The cargo lid of a delivery robot is a bonded sandwich, and this is its weather side: top face and outer edges. With the hinge line as datum, x rearward, y to the robot's right and z up, the surrounding frame's wall stands at x = 470.5 and y = ±227.5 at its top edge, z = 15, and leans in by 0.6° below it; the hinge bar, 445 mm long, reaches back 48 mm under the top face with its upper side at z = 1, and its round nose has a radius of 16 mm; the lid's underside lies at z = −16; and a lock bolt of 8 mm enters the rear edge at y = −70, z = −6. The foam core under the skin is cut back to x = 440 over the middle 64 mm of the rear edge, while the liner that closes the lid below runs on there to x = 465.5, over the frame's seal. Staff lift a released lid by hand at the rear edge with 40 N, customers lean on it, and rain, sun and frost reach it all year; 300 are made a year.

The skin needs a smooth, weatherproof face with edges that hide the sandwich, so it is an ASA moulding, open below and toward the hinge.

The wall is 3 mm. Its stiffness comes from the core bonded beneath, so it needs no ribs, which would also show as sink marks. The top lies at z = 4, so its inner face lands on the hinge bar's upper side for bonding. The edges run down to the underside with 1° of draft and keep 1.2 mm from the frame there, and 1.7 mm at the top. The front edge stops 0.5 mm short of the hinge bar's nose.

A notch in the middle of the rear edge, 60 mm wide and 14 mm deep, gives fingers a hold inside the frame: they hook about 15 mm under the top face, where the core is cut back.

The bolt's hole is 8.5 mm and is drilled afterwards, because it lies across the mould's draw. Cross grooves 0.5 mm deep at 15 mm pitch mark the top.

CAD program (build123d, mm):

```python
"""Lid skin, in the robot's frame: x forward, y left, z up; the hinge line lies at x = 100, z = 634."""

import functools
from build123d import *

AFT = (-1, 0, 0)
DRAFT = 1
GAP = 0.5
OPEN_X = {1: 366, -1: 374}
OPEN_Y = 231
HOOD_X = 122
RIM_T = 3
LID_TOP = 638
LID_T = 20
LID_SKIN = 3
LID_GAP = 1.5
HINGE_R = 16
HINGE_GAP = 2.5
LID_UNDER, BOLT_Z = LID_TOP - LID_T, LID_TOP - LID_T / 2
HINGE = (HOOD_X - GAP - RIM_T - HINGE_GAP - HINGE_R, LID_UNDER + HINGE_R)
LID_X, LID_Y = (GAP + RIM_T + LID_GAP - OPEN_X[-1], HINGE[0] - HINGE_R - GAP), OPEN_Y - GAP - RIM_T - LID_GAP
LID_GRIP = (14, 60)
SLAT_PITCH, SLAT_GROOVE = 15, (1.5, 0.5)
LATCH_Y = 70
BOLT_D = 8


def on(point, outward):
    """A place whose z points out of a face."""
    return Location(Plane(point, z_dir=outward))


@functools.cache
def lid_body(inset):
    with BuildPart() as lid:
        with BuildSketch(Plane.XY.offset(LID_UNDER)) as plan:
            with Locations((LID_X[0] + inset + 250, 0)):
                Rectangle(500, 2 * (LID_Y - inset))
            fillet(plan.vertices().group_by(Axis.X)[0], 10 - inset)
        extrude(amount=LID_T - inset, taper=DRAFT)
    return lid.part


@functools.cache
def lid_as_moulded():
    with BuildPart() as lid:
        add(lid_body(0))
        add(lid_body(LID_SKIN), mode=Mode.SUBTRACT)
        split(bisect_by=Plane.YZ.offset(LID_X[1]), keep=Keep.BOTTOM)
        with Locations((sum(LID_X) / 2, 0, LID_TOP)):
            with GridLocations(SLAT_PITCH, 0, int((LID_X[1] - LID_X[0]) / SLAT_PITCH), 1):
                Box(SLAT_GROOVE[0], 2 * LID_Y - 12, 2 * SLAT_GROOVE[1], mode=Mode.SUBTRACT)
        with BuildSketch(Plane.XY.offset(LID_UNDER)):
            with Locations((LID_X[0], 0)):
                RectangleRounded(2 * LID_GRIP[0], LID_GRIP[1], 6)
        extrude(amount=LID_T, taper=-DRAFT, mode=Mode.SUBTRACT)  # a released lid is lifted here; the liner runs on under it and keeps the seal
    return lid.part


with BuildPart() as lid:
    add(lid_as_moulded())
    with Locations(on((LID_X[0], LATCH_Y, BOLT_Z), AFT)):
        Hole(BOLT_D / 2 + 0.25, 5)

result = lid.part
```
